- A thumb screw that parks a wheeled carriage by pressing a pad onto a rubber wheel band.
- Datum: top of the aluminium block, depths downward.
- M6 thread in the block from 1.6 to 10.7 mm; then a Ø9.2 bore with a flat roof. Band surface at 25.5 mm.
- Pad: swivels on the tip, socket 4.1 x 5.5 deep, foot 2.5 mm beyond the socket's floor. A 1.5 mm pin crosses the socket 2.2 mm off its axis, 3 mm above the floor.
- Stop collar against the roof: bore 4.8 with its mouths chamfered 0.3, 4 mm long, 2 mm cross pin at mid-length.
- On top: washer 6.2 x 10 x 1 and a spring, 7.4 inside, 9.2 outside.
- Pad travel: from 2.5 mm clear to 0.8 mm deep, never more, at about 150 N.
- Wet gloves; 200 a year.

The whole screw goes in from above, so everything below the thread must pass an M6 hole. It is turned from 303, with notches and pin hole milled.

From the tip up:

- A 4 mm stub, 5.8 mm long, fits the pad's socket. Its groove, 2.8 mm across and 1.6 wide, lets the pad's pin run round.
- A 4.75 mm seat, 3.7 mm long and cross-drilled 2 mm, takes the stop collar, whose chamfered mouth laps the thread's cone by the last 0.3 mm. It clears the M6 thread's 4.9 mm core.
- The M6 thread follows.
- A 7.2 mm shoulder lands on the washer inside the spring. It stands 25.5 + 0.8 − 2.5 + 1 = 24.8 mm from the tip, which limits the pad to 0.8 mm deep.
- A 9.5 mm neck bears on the spring.

The pad's 150 N needs about 150 × 0.2 × 6 = 180 N mm. On a 23.5 mm head that is some 15 N at the rim, and 24 notches give wet gloves a hold.

The part in build123d (millimetres):

```python
"""Brake screw. Its shoulder lands on the washer, so that a hand can't bend the axle.

Z runs up from the screw's tip. RIM and BRAKE_TIP are the heights of the block's top and of the tip
above the steel that the wheels stand on, with the pad 1 mm clear of the band; BRAKE_APPLY counts from there.
"""

from build123d import *

UP = (Align.CENTER, Align.CENTER, Align.MIN)
LEAD_IN = 0.3  # chamfer on mouths, spigots and shaft ends
RIM = 57.5
BRAKE_TIP = 35.5
BRAKE_THREAD = 6
STUB_D, STUB_L, STUB_GROOVE_D, STUB_GROOVE_W = 4, 5.8, 2.8, 1.6
RELEASE_T = 4
RELEASE_BORE = 4.8
RELEASE_PLAY = 0.05
RELEASE_SEAT_D = RELEASE_BORE - RELEASE_PLAY
RELEASE_PIN_D = 2
RELEASE_PIN_Z = STUB_L + RELEASE_T / 2
BRAKE_THREAD_Z = STUB_L + RELEASE_T - LEAD_IN  # the collar's mouth seats on the thread's cone, which lines up the pin's holes
BRAKE_SHANK_END, BRAKE_NECK_D, BRAKE_HEAD_Z, BRAKE_HEAD_D, BRAKE_HEAD_T = 31, 9.5, 36.5, 23.5, 4
HEAD_CHAMFER, NOTCHES, NOTCH_D, NOTCH_DEPTH = 0.5, 24, 3, 0.5
PAD_PIN_Z = 3
BRAKE_APPLY = 1.8
SEAT_T = 1
STOP_D = 7.2
STOP_Z = RIM + SEAT_T + BRAKE_APPLY - BRAKE_TIP


def circles(part, d, z):
    """The round edges of diameter d at height z."""
    return [e for e in part.edges().filter_by(GeomType.CIRCLE)
            if abs(2 * e.radius - d) < 1e-3 and abs(e.arc_center.Z - z) < 1e-3]


def bore(at, along, d, depth, lead_in=LEAD_IN):
    """Cuts a flat-ended hole with a chamfered mouth from the part being built."""
    mouth = Plane(at, z_dir=along)
    add(Solid.make_cylinder(d / 2, depth, mouth), mode=Mode.SUBTRACT)
    if lead_in:
        add(Solid.make_cone(d / 2 + lead_in, d / 2, lead_in, mouth), mode=Mode.SUBTRACT)


with BuildPart() as screw:
    Cylinder(STUB_D / 2, STUB_L, align=UP)
    with BuildSketch(Plane.XY.offset(PAD_PIN_Z)):  # groove of the pad's pin
        Circle(STUB_D)
        Circle(STUB_GROOVE_D / 2, mode=Mode.SUBTRACT)
    extrude(amount=STUB_GROOVE_W / 2, both=True, mode=Mode.SUBTRACT)
    with Locations((0, 0, STOP_Z)):
        Cylinder(STOP_D / 2, BRAKE_SHANK_END - STOP_Z, align=UP)
    with Locations((0, 0, STUB_L)):
        Cylinder(RELEASE_SEAT_D / 2, RELEASE_T, align=UP)
    with Locations((0, 0, BRAKE_THREAD_Z)):
        Cylinder(BRAKE_THREAD / 2, BRAKE_SHANK_END - BRAKE_THREAD_Z, align=UP)
    with Locations((0, 0, BRAKE_SHANK_END)):
        Cylinder(BRAKE_NECK_D / 2, BRAKE_HEAD_Z - BRAKE_SHANK_END, align=UP)
    with Locations((0, 0, BRAKE_HEAD_Z)):
        Cylinder(BRAKE_HEAD_D / 2, BRAKE_HEAD_T, align=UP)
    chamfer(circles(screw, BRAKE_HEAD_D, BRAKE_HEAD_Z) + circles(screw, BRAKE_HEAD_D, BRAKE_HEAD_Z + BRAKE_HEAD_T), HEAD_CHAMFER)
    chamfer(circles(screw, STUB_D, 0), 1.5 * LEAD_IN)
    chamfer(circles(screw, RELEASE_SEAT_D, STUB_L), (RELEASE_SEAT_D - STUB_D) / 2 - 0.01)
    chamfer(circles(screw, BRAKE_THREAD, BRAKE_THREAD_Z), (BRAKE_THREAD - RELEASE_SEAT_D) / 2 - 0.01)
    bore((0, STUB_D, RELEASE_PIN_Z), (0, -1, 0), RELEASE_PIN_D, 2 * STUB_D, 0)
    with BuildSketch(Plane.XY.offset(BRAKE_HEAD_Z)):
        with PolarLocations((BRAKE_HEAD_D + NOTCH_D) / 2 - NOTCH_DEPTH, NOTCHES):
            Circle(NOTCH_D / 2)
    extrude(amount=BRAKE_HEAD_T, mode=Mode.SUBTRACT)

result = screw.part
```
